Near the front of a rover's electronics box, two M4 × 12 button screws hold a 2 mm phenolic side panel to an 8 mm square rail tapped right through. Their small heads would bite into the laminate, which gets knocked by stubble and lifted on by hand there. Give them something that spreads their pull over the panel's outside.

The front screw is the datum and the second is 45 mm behind it, on a level line. The panel's lower edge runs 5.5 mm below that line. Another screw's head begins 21 mm ahead of the datum, and a battery tray begins 65 mm behind it. The screws should keep at least 6 mm of thread in the rail. Hands touch this piece. One goes on each side, 20 a year.

One flat bar under both heads does it. Two M4 heads alone press on about 60 mm² of laminate; a bar 64 × 14 mm rests on more than ten times that.

The thickness comes from the screws. With 3 mm of bar and 2 mm of panel, an M4 × 12 still has 7 mm of thread in the rail and doesn't come out at the back.

The bar runs 9.5 mm past each screw, which leaves about 12 mm to the next screw head and 10 mm to the tray. It is centred on the screw line, so its lower edge covers the panel's edge and stands 1.5 mm below it. The two holes are 4.5 mm.

It is laser-cut from 5052-H32 sheet with 1.5 mm corners and tumbled to take the edge off for hands.

CAD program (CadQuery, mm):

```python
"""Step bar. x runs rearward and y up; the front screw, the brief's datum, is at (-143, 211.5)."""

import cadquery as cq

CLEAR = {2.9: 3.2, 3: 3.4, 4: 4.5, 5: 5.5}  # clearance holes
FLOOR_Z = 206
SKIN_T = 1.5
PLATE_GAUGE = 3
RAIL = 8
BODY_LOW = FLOOR_Z + SKIN_T
LOW_ROW = BODY_LOW + RAIL / 2
STEP_SCREWS = (-143, -98)
STEP_L, STEP_H = 64, 14

STEP_X = sum(STEP_SCREWS) / 2

bar = (
    cq.Workplane("XY")
    .center(STEP_X, LOW_ROW)
    .rect(STEP_L, STEP_H)
    .extrude(PLATE_GAUGE)
    .edges("|Z")
    .fillet(1.5)
)
holes = (
    cq.Workplane("XY")
    .pushPoints([(x, LOW_ROW) for x in STEP_SCREWS])
    .circle(CLEAR[4] / 2)
    .extrude(PLATE_GAUGE)
)

result = bar.cut(holes)
```
